A carrying handle must lie low and rise when lifted, giving each of four fingers at least 20 mm. Let go, it must push itself flat again. Your part is the spring hidden in its soft grip.

Datum: the handle's middle on the case wall, x along it, z off the wall. At rest the spring lies at about z = 7.3. The grip round it is 16.5 mm wide and 132 mm long, and must not creep along it. Near each end stands a steel hook, 1.5 mm thick and 4 mm long in x. Its outer edge leans from x = 61 at z = 3 to x = 65 at z = 9.3. The lifted spring must hang on these hooks. The end housings leave room to x = ±74.5, where a screw boss stands, and tips that dip too far jam on a steel plate at z = 1.5.

Load: 100 N upward, shared by both hooks. Damp hands and rain reach it. 50,000 a year.

The part must bow far, thousands of times, and spring back flat without rusting. I blank it from hard 301 stainless strip, 0.3 mm thick, along the rolling direction.

Slots 2.4 mm wide run from x = 58.5 to 71 mm. When the blade is lifted their outer ends slide 10 mm inward and seat at the hooks' feet. Then 142 mm of strip spans 122 mm, a rise of √(3/8 x 122 x 20) ≈ 30 mm in the middle, and less toward the outer fingers.

The radius there is about 62 mm, so bending stress is 193,000 x 0.15 / 62 ≈ 470 MPa, half the yield. At 0.6 mm thick it would come close to the yield. The 100 N load adds to the bowing, to an estimated 615 MPa, still to be tested.

The tips end 1.5 mm beyond the slots, which keeps them from wedging on the plate. Each end pulls about 70 N, and that web shears at 70 / (2 x 1.5 x 0.3) = 78 MPa.

The width is 13 mm, inside the grip. Two 3 mm holes key the grip at x = ±46, away from the highly bent middle.

The part in CadQuery (millimetres):

```python
"""Blade. Flat spring inside the grip: it bows when the grip is lifted and pushes its ends home again."""

import cadquery as cq

BLADE_W, BLADE_T, BLADE_Z, BLADE_R = 13, 0.3, 7.3, 3
BLADE_TIP = 1.5  # beyond each slot: short, so that the dipping tips don't jam on the steel plate under them
KEY_X, KEY_D = 46, 3  # the grip is keyed through the blade where this bends little
LUG_X = (57, 61)
GRIP_TRAVEL, SLOT_W = 10, 2.4  # each end of the blade slides in so far, which leaves over 25 under all four finger hollows
SLOT_X = (58.5, LUG_X[1] + GRIP_TRAVEL)
BLADE_L = 2 * (SLOT_X[1] + BLADE_TIP)

blade = (
    cq.Workplane("XY", origin=(0, 0, BLADE_Z))
    .rect(BLADE_L, BLADE_W)
    .extrude(BLADE_T)
    .edges("|Z")
    .fillet(BLADE_R)
)

slots = (
    cq.Workplane("XY", origin=(0, 0, BLADE_Z))
    .rarray(sum(SLOT_X), 1, 2, 1)
    .slot2D(SLOT_X[1] - SLOT_X[0], SLOT_W)
    .extrude(BLADE_T)
)
keys = (
    cq.Workplane("XY", origin=(0, 0, BLADE_Z))
    .rarray(2 * KEY_X, 1, 2, 1)
    .circle(KEY_D / 2)
    .extrude(BLADE_T)
)

result = blade.cut(slots).cut(keys)
```
